The rear of a machine cabinet has a doorway 830 wide × 380 mm high, shared by two leaves. This is the right-hand leaf as seen from behind. It keeps hands and paste away from mains equipment. Sizes are in mm from the centre of the doorway and the wall's outer face.

- Hinges: two lift-off hinges, axis 433 to the right and 7 behind the wall. Their eyes, welded to the leaf's edge, start 130 below and 130 above centre.
- Lock: a quarter-turn cam lock with a 19 barrel, 45 to the right and 167 up. Its cam catches behind the doorway's top edge when the leaf's outer face stands 15 behind the wall.
- The other leaf begins 2 beyond the centre line.
- A protective-earth wire on an M4 clinch stud arrives 370 to the right and 85 below centre.
- Workshop air, 200 a year.

A flat sheet would flap and leave its edge open, so the leaf is a shallow pan: DC01 sheet, 1.5 mm, laser cut with four flanges bent toward the wall. No press tool is needed for 200 a year.

The pan is 424 × 410 mm. It starts 2 mm from the centre line and overlaps the doorway by 11 mm at the hinge side and 15 mm above and below. The flanges are 14 mm deep. With the outer face 15 mm behind the wall, as the lock asks, that leaves 1 mm of air at the rim for paint and swing. The flanges also give the hinge eyes an edge to be welded to.

The corners are relieved so that each flange bends freely. The lock hole is 19.3 mm for the 19 mm barrel, and a 4 mm hole takes the earth stud. Powder coat finishes it after the hinges are welded.

CAD program (CadQuery, mm):

```python
"""Right door. The origin is the middle of its outer face; x runs toward the other leaf, y upward and z toward the wall.

DOOR_Z, LOCK_Z and the second value of DOOR_EARTH are heights above the floor; the doorway's centre lies at DOOR_Z.
LOCK_X and the first value of DOOR_EARTH are counted from the doorway's centre line.
"""

import cadquery as cq

SKIN = 1.5
DOOR_W, DOOR_H, DOOR_DEPTH, DOOR_Z, DOOR_GAP = 424, 410, 14, 385, 2
LOCK_X = 45
LOCK_Z = 552

DOOR_EARTH = (370, 300)


def folded(plane, across, height, t, along):
    """A bent sheet with a flange up at either side; the inner radii equal its thickness."""
    return (
        cq.Workplane(plane)
        .moveTo(-across, height)
        .lineTo(-across, 2 * t)
        .tangentArcPoint((-across + 2 * t, 0), relative=False)
        .lineTo(across - 2 * t, 0)
        .tangentArcPoint((across, 2 * t), relative=False)
        .lineTo(across, height)
        .lineTo(across - t, height)
        .lineTo(across - t, 2 * t)
        .tangentArcPoint((across - 2 * t, t), relative=False)
        .lineTo(-across + 2 * t, t)
        .tangentArcPoint((-across + t, 2 * t), relative=False)
        .lineTo(-across + t, height)
        .close()
        .extrude(along, both=True)
    )


def pan(length, width, height, t):
    """A sheet with four flanges up, relieved at the corners."""
    relief = 2 * t + 0.5
    sides = folded("XZ", length / 2, height, t, width / 2 - relief)
    ends = folded("YZ", width / 2, height, t, length / 2 - relief)
    return sides.union(ends)


side = 1

leaf = pan(DOOR_W, DOOR_H, DOOR_DEPTH, SKIN)
inner_face = cq.Workplane("XY", origin=(0, 0, SKIN))
leaf = (
    leaf.copyWorkplane(inner_face)
    .pushPoints([(side * (DOOR_GAP + DOOR_W / 2 - LOCK_X), LOCK_Z - DOOR_Z)])
    .hole(19.3, SKIN)
)
leaf = (
    leaf.copyWorkplane(inner_face)
    .pushPoints([(side * (DOOR_GAP + DOOR_W / 2 - DOOR_EARTH[0]), DOOR_EARTH[1] - DOOR_Z)])
    .hole(4, SKIN)
)

result = leaf
```
